A robot's tool face is earthed and its welding torch is live. This piece joins them and keeps them apart electrically. Datum: the tool face, z = 0, outward, in mm.

- Tool face: four M6 on a 40 circle at 45°, a 6 mm pin hole 7 deep at (20, 0), a 25 recess 6 deep.
- Torch mount: 66 outside, with a socket 56 across that ends at least 22.5 from the datum. It must stay 4 clear of the tool face.
- The mount is clocked by a 6 mm pin at (-20, 0), and held by two M5 screws from ±y at z = 14.
- The torch's stem, 16 diameter, passes through the middle.
- The tool weighs up to 6 kg, and the torch may crash. Its place must not creep.
- 60 a year.

An insulator that must not creep under screws is the difficulty. Phenolic laminate is stiff and stands heat, and it turns well from rod at 60 a year. Even so, it shouldn't carry the M6 screws' full preload. The holes are 8.1 mm, for steel sleeves 11 mm long, and the counterbores leave 11.05 mm of laminate. The sleeves' heads squeeze it by 0.05 mm, then steel meets steel. At 7 GPa, with the load spreading at 30° below each 12 mm head, that takes about 5 kN. An M6 screw of class 8.8 gives about 10, and steel carries the rest. With 11.15 mm left, the squeeze would take about 16 kN: the sleeves would never seat, and the laminate would carry the whole preload, and creep. The screws can close about 0.09 mm at most, so the laminate is left 0.05 mm thicker than the sleeves measure, within 0.03.

A 25 mm spigot, 4 mm long, centres the piece on the robot. Next comes a collar, 66 mm across and 4 mm thick, which is the gap between mount and tool face. The 56 mm body, up to 22 mm high, fills the mount's socket.

The M5 screws would strip threads in laminate, so cross holes tapped M8 take steel inserts. The bore is 19 mm, 1.5 mm clear of the stem. The two pin holes lie on opposite sides and are blind, so no pin bridges the insulation.

The model, in CadQuery:

```python
"""Torch adapter."""

import cadquery as cq

TOOL_PCD = 40
TOOL_RECESS = 25
TORCH_D = 66
ADAPTER = (56, 22)
ADAPTER_COLLAR, ADAPTER_SLEEVE, SLEEVE_HEAD, ADAPTER_SQUEEZE = 4, 11, (12, 1), 0.05  # the collar keeps the torch off the tool flange; the heads of the screws' sleeves squeeze the laminate before their ends seat: within 0.03, as an M6 can close only 0.09
ADAPTER_KEY = (-TOOL_PCD / 2, 0)
INSERT = (8, 5, 10)
PRESS = 0.02  # interference of dowels

ADAPTER_SCREW_Z, ADAPTER_GRIP = ADAPTER_COLLAR + 10, ADAPTER_SLEEVE + ADAPTER_SQUEEZE

r, t, spigot = ADAPTER[0] / 2 - 0.02, ADAPTER[1], TOOL_RECESS / 2 - 0.02
top = cq.Workplane("XY", origin=(0, 0, t))

adapter = (
    cq.Workplane("XZ")
    .polyline([(9.5, -4), (spigot - 0.5, -4), (spigot, -3.5), (spigot, 0), (TORCH_D / 2, 0), (TORCH_D / 2, ADAPTER_COLLAR), (r, ADAPTER_COLLAR), (r, t - 0.5), (r - 0.5, t), (9.5, t)])
    .close()
    .revolve(360, (0, 0, 0), (0, 1, 0))
)

# for steel sleeves, which share the screws' load
adapter = (
    adapter.copyWorkplane(top)
    .polarArray(TOOL_PCD / 2, 45, 360, 4)
    .cboreHole(8.1, SLEEVE_HEAD[0] + 0.5, t - ADAPTER_GRIP)
)

adapter = (
    adapter.copyWorkplane(cq.Workplane("XY"))
    .pushPoints([(TOOL_PCD / 2, 0)])
    .circle((6 - PRESS) / 2)
    .cutBlind(7)
)
adapter = adapter.copyWorkplane(top).pushPoints([ADAPTER_KEY]).hole(6 - PRESS, 11)

side = (
    cq.Workplane("XZ", origin=(0, -r - 1, ADAPTER_SCREW_Z))
    .circle(INSERT[0] / 2)
    .extrude(-(19 + 1))
)
adapter = adapter.cut(side).cut(side.rotate((0, 0, 0), (0, 0, 1), 180))

result = adapter
```
